Where two aluminium parts of an explosion-proof camera yoke meet, a lead crosses from one to the other. This part bridges the joint and keeps a flame inside.

- Each part has a bore 11 across and 14 deep; the bores face each other, and the parts' faces must close fully.
- Behind the bores the ways narrow to 8.5 and 7.5.
- A plug 7 across passes through during assembly.
- Flame path: at least 12.5 long in each part, gap at most 0.1 on diameter.
- 10 bar test pressure; damp air.
- 120 a year.

Length is the delicate size. The bores add up to 28; at 27 the tube can never hold the faces apart. Even when it slides fully into one part, 13 stays in the other, or 12.7 behind its 0.3 chamfer, which still meets 12.5.

Outside it is 11 d8, 10.923 to 10.95, and drawn at 10.94. A plain 10.9 takes the full 0.1 gap allowed, which leaves nothing for tolerance: in a bore at the top of 11 H7, 11.018, the gap is 0.118, or 0.018 too wide. The designers of the two yoke parts are asked to hold both bores to 11 H7, and in line within 0.05. The gap is then 0.05 to 0.095, and the tube still slips in by hand. The 8 mm bore passes the plug with 1 to spare and then leaves a wall of at least 1.46.

It is turned and drilled from 303 bar, which machines freely and needs no coating that would eat into the gap. In damp air stainless steel makes the aluminium round it corrode, so the tube is set in non-hardening, acid-free grease.

The part in CadQuery (millimetres):

```python
"""Way tube."""

import cadquery as cq

SLIP = 0.03  # half of the tube's play in its bores, on diameter; the outside is made to 11 d8, the bores to 11 H7
WAY_TUBE = (11, 8, 27)


def make_way_tube():
    """Leads the way from one yoke part to the other; its outside is their flame path, at least 12.7 long in each."""
    outside, inside, length = WAY_TUBE
    return (
        cq.Workplane("XY", origin=(0, 0, -length / 2))
        .circle((outside - 2 * SLIP) / 2)
        .circle(inside / 2)
        .extrude(length)
        .faces("<Z or >Z")
        .edges()
        .chamfer(0.3)
    )


result = make_way_tube()
```
